Inside a sealed robot joint, a motor-drive board needs something to take its heat and stiffen it. The same piece holds the brake magnet and an encoder head.

Datum: the joint's axis; x points to where the supply wires climb.

- Six M3 studs on steel pillars, radius 60, every 60° from 30°.
- Ø15 tube turning on the axis.
- Wire bundle, 6 mm thick, centred at x 65, y 0.
- Motor-lead sleeve, Ø10, radius 43.5 at 135°.
- Above, at (0, 30.5): magnet, held from below by M2 screws at (±5.5, 34.5). A Ø3.9 brake pin slides through under its centre and must be guided.
- Below, on the 45° line: encoder head, held from below by M2 × 6 screws through its 3 mm body, at 28 mm along and 5.5 mm to each side. Its cable comes up 28.5 mm along.

The board lies on top, on a soft pad. Inside radius 70. 6,000 a year.

Heat has to spread from the board's hot spots to the six pillars, so the plate is aluminium. Sheet in 5052-H32, 3 mm thick, is cut to outline, then drilled, reamed and tapped.

Three millimetres also gives the encoder's M2 screws a thread of one and a half diameters: their 6 mm pass 3 mm of head and end flush with the top, under the pad.

The outline is a Ø130 disc, 5 mm beyond the pillars' circle. On the wires' side it is cut straight at x 61.5, which leaves 0.5 mm to the bundle. The hole in the middle is Ø18, 1.5 mm clear of the turning tube.

The brake pin runs in a reamed Ø4 hole, with 0.05 mm a side. Magnet and pin guide share one plate, so they stay in line. A 9 × 4 mm slot on the 45° line passes the encoder's cable, and a Ø10 hole holds the lead sleeve.

The model, in CadQuery:

```python
"""Large heat plate."""

from math import cos, radians, sin
import cadquery as cq

HEAT_PLATE = 3
BRAKE_PIN = 4  # its guide in the heat-sink plate
SOLENOID_CLEARANCE = 2.4
SOLENOID_SCREWS = [(-5.5, 4), (5.5, 4)]
READER_THREAD = 2
READER_SCREWS = [(2.5, -5.5), (2.5, 5.5)]
READER_ANGLE = 45
LEAD_ANGLE = 135
READER_SLOT = (9, 4)  # it passes the plug, so that a board comes off alone
READER_SLEEVE = 3  # place of the sleeve that takes its cable through plate and board
RISER_CLEAR = 3.5

r = 75  # barrel and port
axle = 15
star = 56
disc = 48
lead_hole = 10
lid_angles = (30, 90, 150, 210, 270, 330)
lid_radius = 60
motor = (110, 64)  # stator, rotor

pin_radius = star / 2 + 2.5
riser = 65  # where the wires climb from the port
board_r = lid_radius + 5


def polar(radius, angle):
    return (radius * cos(radians(angle)), radius * sin(radians(angle)))


lead_spot = polar((motor[0] + motor[1]) / 4, LEAD_ANGLE)

plate = (
    cq.Workplane("XY")
    .circle(board_r)
    .extrude(HEAT_PLATE)
    .cut(
        cq.Workplane("XY")
        .box(20, 2 * r, HEAT_PLATE, centered=(False, True, False))
        .translate((riser - RISER_CLEAR, 0, 0))
    )
)

# the ways for axle and leads, the lid's screws, the brake pin and its solenoid
plate = (
    plate.faces(">Z")
    .workplane(origin=(0, 0, HEAT_PLATE))
    .pushPoints([(0, 0)])
    .hole(axle + 3)
    .pushPoints([lead_spot])
    .hole(lead_hole)
    .pushPoints([polar(lid_radius, a) for a in lid_angles])
    .hole(3.2)
    .pushPoints([(0, pin_radius)])
    .hole(BRAKE_PIN)
    .pushPoints([(x, y + pin_radius) for x, y in SOLENOID_SCREWS])
    .hole(SOLENOID_CLEARANCE)
)

# the reader's slot and threads
reader_place = cq.Plane(
    origin=(*polar(disc / 2 + 1.5, READER_ANGLE), 0),
    xDir=(*polar(1, READER_ANGLE), 0),
    normal=(0, 0, 1),
)
reader_slot = (
    cq.Workplane(reader_place)
    .center(READER_SLEEVE, 0)
    .slot2D(*READER_SLOT)
    .extrude(HEAT_PLATE)
)
reader_threads = (
    cq.Workplane(reader_place)
    .pushPoints(READER_SCREWS)
    .circle(READER_THREAD / 2)
    .extrude(HEAT_PLATE)
)

result = plate.cut(reader_slot).cut(reader_threads)
```
